Background: this cover closes the rear of a delivery robot's base, above its skirt. Datum: the floor, midway between the wheels; y to the rear, z up.

- It meets the front cover at y 167 and carries its outside on: sides at x ±224, rear at y 257, corners of 74 mm radius about (±150, 183), leaning in 0.6° upward, top at z 315.
- The skirt's edge lies at z 231 and drops to 197 between y 213 and 225.
- Two M4 posts end at (±70, 210), z 293.
- A sleeve, 324 x 384 mm, slides up through the middle. A collar round it, 377 x 443 mm, sinks to z 308.
- Sensors need round-ended openings: 74 x 29 mm, rear centre, z 218; and 28 x 50 mm in both corners, 38° off the rear, z 226.
- Kicks, daylight, wet cleaning.
- It is lowered on from above. 1,000 a year.

Daylight and kicks point to ASA, moulded with 3 mm walls and 0.6° of draft.

The collar needs a recess in the top, so the cover turns inward over a 36 mm rounded edge and down into a well. The well's floor has its top at z 296. It rests on the two posts, and its screws sit out of sight under the collar. The well's walls clear the collar by about 3 mm, and its opening leaves at least 1 mm round the sleeve. Joints to the front cover and the skirt are 0.5 mm wide, except where the skirt's edge drops: there the gap narrows to about 0.25 mm at the top of the slope.

Inside, where the outer wall meets the well, the round is only 1 mm, since a larger one would thicken the rim and let it sink.

The mould opens vertically. One slide from the rear forms the camera's opening, and another the upright seam. The two corner openings face neither slide, so they are milled after moulding.

The part in FreeCAD (millimetres):

```python
"""Base rear cover."""

import math
import FreeCAD as App
import Part
from FreeCAD import Vector

WALL = 3
ROOT_R = WALL / 2
DRAFT = 0.6
SEAM_GAP = 0.5
FAR = 700  # reach of cutting bodies
CORNER_X, CORNER_Y, CORNER_R = 150, 183, 75  # centres and radius of the body's upright corners
EDGE_R = 36  # rounding of the base's top
STEP_DROP = 33  # step down in the base's top, in front of this cover
CLEAR = {3: 3.4, 4: 4.5, 5: 5.5, 6: 6.6}  # clearance holes by screw size
DECK_Z, SIDE_SEAM_Z, SEAM_DIP_Y = 197, 231, (213, 225)
BASE_TOP, REAR_SEAM_Y = 348, 167
WELL_R = 41
WELL_FLOOR = 296
COVER_POSTS = [(x, 210) for x in (-70, 70)]
DEPTH_WINDOW = (74, 29)
RANGE_WINDOW = (28, 50)
DEPTH_Z = 218
RANGE_Z_REAR = 226
CORNER_ANGLE = 38
SLEEVE_W, SLEEVE_L, SLEEVE_R = 324, 384, 20
SLEEVE_PLAY = 1
LEAN = math.tan(math.radians(DRAFT))
SIDES = (-1, 1)

COS, SIN = math.cos(math.radians(DRAFT)), math.sin(math.radians(DRAFT))
BODY_OUT = Vector(0, COS, SIN)  # square to the outer wall
WELL_OUT = Vector(0, COS, -SIN)  # square to the well wall
WELL_UP = Vector(0, SIN, COS)  # up along the well wall
X, Y, Z = Vector(1, 0, 0), Vector(0, 1, 0), Vector(0, 0, 1)


def line(a, b):
    return Part.LineSegment(a, b).toShape()


def arc(centre, a, b):
    """The shorter arc from a to b about centre."""
    middle = (a - centre).normalize() + (b - centre).normalize()
    return Part.Arc(a, centre + middle.normalize() * (a - centre).Length, b).toShape()


def base_r(z):
    return CORNER_R - (z - DECK_Z + STEP_DROP) * LEAN


def edge_centre(inset):
    """Centre of the rounding between outer wall and top."""
    z = BASE_TOP - STEP_DROP - EDGE_R
    return Vector(0, CORNER_Y + base_r(z) - inset - (EDGE_R - inset) / COS, z)


def well_y(z, inset):
    return CORNER_Y + WELL_R + inset + (z - WELL_FLOOR + inset) * LEAN


def root_centre(inset):
    """Centre of the rounding between well wall and well floor."""
    z = WELL_FLOOR + ROOT_R
    return Vector(0, well_y(z, inset) - (ROOT_R + inset) / COS, z)


def beside_well(centre, r, inset, gap=0):
    """The upper point at r from centre that lies gap outside the well wall."""
    e = (well_y(centre.z, inset) - centre.y) * COS + gap
    return centre + WELL_OUT * e + WELL_UP * math.sqrt(r**2 - e**2)


def cover_profile():
    """Section of outer wall, rounded top, well wall and well floor, at the middle of the rear."""
    z0 = DECK_Z - STEP_DROP
    floor_y = CORNER_Y + 5  # within the sleeve's opening
    outer, inner = edge_centre(0), edge_centre(WALL)
    root, root_under = root_centre(0), root_centre(WALL)
    r = WALL / 3  # a larger round would sink the rim
    inner_r = EDGE_R - WALL
    ball = beside_well(inner, inner_r - r, WALL, r)

    under_0 = Vector(0, floor_y, WELL_FLOOR - WALL)
    under_1 = Vector(0, root_under.y, WELL_FLOOR - WALL)
    under_2 = root_under + WELL_OUT * (ROOT_R + WALL)
    round_0 = ball - WELL_OUT * r
    round_1 = inner + (ball - inner) * (inner_r / (inner_r - r))
    inner_top = inner + BODY_OUT * inner_r
    inner_foot = Vector(0, CORNER_Y + base_r(z0) - WALL, z0)
    outer_foot = Vector(0, CORNER_Y + base_r(z0), z0)
    outer_top = outer + BODY_OUT * EDGE_R
    rim = beside_well(outer, EDGE_R, 0)
    well_1 = root + WELL_OUT * ROOT_R
    well_0 = Vector(0, root.y, WELL_FLOOR)
    floor_0 = Vector(0, floor_y, WELL_FLOOR)

    return Part.Face(Part.Wire([
        line(under_0, under_1),
        arc(root_under, under_1, under_2),
        line(under_2, round_0),
        arc(ball, round_0, round_1),
        arc(inner, round_1, inner_top),
        line(inner_top, inner_foot),
        line(inner_foot, outer_foot),
        line(outer_foot, outer_top),
        arc(outer, outer_top, rim),
        line(rim, well_1),
        arc(root, well_1, well_0),
        line(well_0, floor_0),
        line(floor_0, under_0),
    ]))


def under_base_seam(lift=0):
    """All below the seam between skirt and base covers, which dips under the window at the rear."""
    inner, outer = SEAM_DIP_Y
    bends = [(inner, SIDE_SEAM_Z + lift), (outer + lift, DECK_Z + lift)]
    points = [(0, 0), (0, SIDE_SEAM_Z + lift)] + bends + [(FAR, DECK_Z + lift), (FAR, 0), (0, 0)]
    face = Part.Face(Part.makePolygon([Vector(-FAR, y, z) for y, z in points]))
    body = face.extrude(X * (2 * FAR))
    edges = [e for e in body.Edges
             if any((e.CenterOfMass - Vector(0, y, z)).Length < 0.01 for y, z in bends)]
    return body.makeFillet(8, edges)


def on_wall(x, y, angle, z, r):
    """A place on a leaning wall at r from x, y; angle 0 faces forward. Its z points out and its y up."""
    return (App.Placement(Vector(x, y, z), App.Rotation(Z, angle))
            * App.Placement(Vector(0, -r, 0), App.Rotation(X, 90 - DRAFT)))


def opening(window, place, out=2):
    """The hole for a window in a cover, a slot."""
    w, h = window
    r = min(w, h) / 2
    a = max(w, h) / 2 - r
    slot = Part.Face(Part.Wire([
        line(Vector(-a, -r, -7), Vector(a, -r, -7)),
        Part.Arc(Vector(a, -r, -7), Vector(a + r, 0, -7), Vector(a, r, -7)).toShape(),
        line(Vector(a, r, -7), Vector(-a, r, -7)),
        Part.Arc(Vector(-a, r, -7), Vector(-a - r, 0, -7), Vector(-a, -r, -7)).toShape(),
    ])).extrude(Z * (7 + out))
    turn = App.Placement(Vector(0, 0, 0), App.Rotation(Z, 0 if w > h else 90))
    return slot.transformed((place * turn).toMatrix())


def sleeve_way(z0, z1):
    """The opening through which the sleeve sinks into the base; it never leaves it."""
    w, l = SLEEVE_W + 2 * SLEEVE_PLAY, SLEEVE_L + 2 * SLEEVE_PLAY
    body = Part.makeBox(w, l, z1 - z0, Vector(-w / 2, -l / 2, z0))
    upright = [e for e in body.Edges if abs(e.BoundBox.ZLength - (z1 - z0)) < 0.01]
    return body.makeFillet(SLEEVE_R + SLEEVE_PLAY, upright)


def holes(points, d, z0, z1):
    return [Part.makeCylinder(d / 2, z1 - z0, Vector(x, y, z0)) for x, y in points]


def rear_shell():
    """The cover's walls and floor along the rear, round both corners and forward to the seam."""
    profile = cover_profile()
    parts = [profile.translated(Vector(-CORNER_X, 0, 0)).extrude(X * (2 * CORNER_X))]
    for s in SIDES:
        centre = Vector(s * CORNER_X, CORNER_Y, 0)
        end = profile.translated(Vector(s * CORNER_X, 0, 0))
        parts.append(end.revolve(centre, Z, -90 * s))
        side = end.rotated(centre, Z, -90 * s)
        parts.append(side.extrude(Y * (REAR_SEAM_Y + SEAM_GAP / 2 - CORNER_Y)))
    return parts[0].multiFuse(parts[1:]).removeSplitter()


depth_at = on_wall(0, CORNER_Y, 180, DEPTH_Z, base_r(DEPTH_Z))
corners = [on_wall(s * CORNER_X, CORNER_Y, s * (180 - CORNER_ANGLE), RANGE_Z_REAR, base_r(RANGE_Z_REAR)) for s in SIDES]

cover = rear_shell()
cover = cover.cut(under_base_seam(SEAM_GAP))
cover = cover.cut(sleeve_way(WELL_FLOOR - 5, WELL_FLOOR + 1))
for hole in holes(COVER_POSTS, CLEAR[4], WELL_FLOOR - 5, WELL_FLOOR + 1):
    cover = cover.cut(hole)
for window in [opening(DEPTH_WINDOW, depth_at)] + [opening(RANGE_WINDOW, a) for a in corners]:
    cover = cover.cut(window)

result = cover.removeSplitter()
Part.show(result)
```
